- Job: hold a round air manifold on the cuff of a therapy glove, so that it can be pulled off for service.
- Datum: the manifold's centre; x toward the fingers, y toward the thumb.
- Above: the manifold's flat underside, 36 mm across over its rounded edge. The pad is bonded to it.
- Three screws enter that underside 13.7 mm from the centre, at 126°, 45° and -110° from x. Their heads are 4.2 mm across and must stay within reach of a screwdriver.
- Below: the cuff, faced with loops. It is flat from y = -17 to y = 9 and rounds away on both sides.
- The end of a strap, 2.5 mm thick, lies on the cuff from about y = 15 and passes just under the manifold's rim.
- Load: light tugs on the air hose. 6,000 a year.

The loops on the cuff are half of a fastener already, so the pad is hook tape on foam. It can only grip where the cuff is flat. A disc of 35 mm, cut straight at y = 9, covers that flat and leaves the thumb side free for the strap. About 7 cm² of hooks remain.

The pad is 5 mm thick. That lifts the manifold's rim over the strap's end, which a thin tape would leave jammed underneath.

Notches 6 mm wide run in from the edge at the three screws. The manifold can then be opened without peeling off the bonded pad.

Everything is a flat outline of one thickness, so a steel-rule die cuts the pad in one stroke.

The model, in build123d:

```python
"""Manifold pad."""

from build123d import *

HUB_TURN = 38
PAD_D, PAD_T, PAD_CUT, PAD_NOTCH = 35, 5, 9, 6  # hook tape on foam, over all the cuff's flat; it is cut back on the thumb side and notched for the screws
SCREW_R, SCREWS = 13.7, (88, 7, -148)


def pad_outline():
    with BuildSketch() as cut:
        Circle(PAD_D / 2)
        with Locations((0, PAD_CUT)):
            Rectangle(PAD_D, PAD_D, align=(Align.CENTER, Align.MIN), mode=Mode.SUBTRACT)
        with Locations([Rot(0, 0, HUB_TURN + angle) * Pos(SCREW_R + PAD_NOTCH / 2, 0, 0) for angle in SCREWS]):
            SlotOverall(2 * PAD_NOTCH, PAD_NOTCH, mode=Mode.SUBTRACT)
    return cut.face()


with BuildPart() as pad:
    extrude(pad_outline(), PAD_T)

result = pad.part
```
